- Holds the cells of an aircraft's removable battery and passes their launch load into one long screw.
- Cell block: 74.4 wide, 217 long and 135 mm high, 4.3 kg. A 2 mm lid closes the top, with a rim that reaches 4 mm down inside.
- Datum: the floor's rear edge. The case stands on a tray, 80.6 mm wide between its lips. An M4 rod rises from the tray 231 mm ahead of the datum and is turned by a knob on top.
- A fixed bar crosses the rear part, 146.5 mm above the tray, and holds it down.
- The pack leaves through a hatch of 90 × 244 mm.
- At launch it pushes rearward with 390 N.
- 50 a year, handled daily.

Box, screw guide and gussets in one piece would need a costly mould, so at 50 a year I sinter it in PA12.

The body is 78 × 222 mm and 144 mm high. With its lid it reaches 146 mm, 0.5 mm under the bar. Walls and floor are 1.5 mm, which leaves 75 × 219 mm for the cells.

The screw can't pass through the cells, so a tab 46 mm wide and 5 mm thick reaches 15 mm ahead of the body. It makes the case 237 mm long, 7 mm less than the hatch. On the tab stands a 9 mm column with a 4.8 mm bore, up to the lid. It leads the rod to its thread and puts the knob on top, within reach.

At launch the rod bears on the tab with 390 / (4 × 5) = 20 MPa, before the column helps. Two gussets, 46 mm high, and a web behind the column lead this into the front wall.

The model, in build123d:

```python
"""Battery case. A column at its front leads the rod that holds it down, so that the knob lies on top."""

import math
from build123d import *

SIDES = (1, -1)  # right, left
BATTERY, BATTERY_Y, BATTERY_WALL, BATTERY_LID, BATTERY_TAB = (78, 222, 146), 375, 1.5, 2, 15


def block(x0, x1, y0, y1, z0, z1):
    return Solid.make_box(x1 - x0, y1 - y0, z1 - z0, Plane((x0, y0, z0)))


def rod(d, start, end):
    way = Vector(end) - Vector(start)
    return Solid.make_cylinder(d / 2, way.length, Plane(start, z_dir=way))


def cut(*tools):
    add(list(tools), mode=Mode.SUBTRACT)


def outline(points):
    """A face from corners (x, y), or (x, y, radius) where they are rounded."""
    face = Face(Wire.make_polygon([p[:2] for p in points]))
    for x, y, r in (p for p in points if len(p) == 3):
        face = face.fillet_2d(r, [min(face.vertices(), key=lambda v: math.dist((v.X, v.Y), (x, y)))])
    return face if face.normal_at().Z > 0 else -face


def rounded(x0, x1, y0, y1, r):
    return outline([(x0, y0, r), (x1, y0, r), (x1, y1, r), (x0, y1, r)])


def prism(face, z0, z1):
    return Solid.extrude(Pos(0, 0, z0) * face, (0, 0, z1 - z0))


BATTERY_SCREW_Y, BATTERY_KNOB_Z = BATTERY_Y + BATTERY[1] + BATTERY_TAB / 2 + 1.5, BATTERY[2] - BATTERY_LID

(w, length, h), y = BATTERY, BATTERY_SCREW_Y - BATTERY_Y
with BuildPart() as part:
    extrude(rounded(-w / 2, w / 2, 0, length, 3), h - BATTERY_LID)
    cut(prism(rounded(BATTERY_WALL - w / 2, w / 2 - BATTERY_WALL, BATTERY_WALL, length - BATTERY_WALL, 1.5), BATTERY_WALL, h))
    add(prism(rounded(-23, 23, length - 1, length + BATTERY_TAB, 0.4), 0, 5))
    for s in SIDES:
        extrude(Plane.YZ.offset(s * 22) * outline([(length - 1, 4), (length + BATTERY_TAB - 1, 4), (length - 1, 50)]), 1, both=True)
    add([rod(9, (0, y, 0), (0, y, BATTERY_KNOB_Z)), block(-1, 1, length - 1, y, 0, BATTERY_KNOB_Z)])
    cut(rod(4.8, (0, y, 0), (0, y, h)))

result = part.part
```
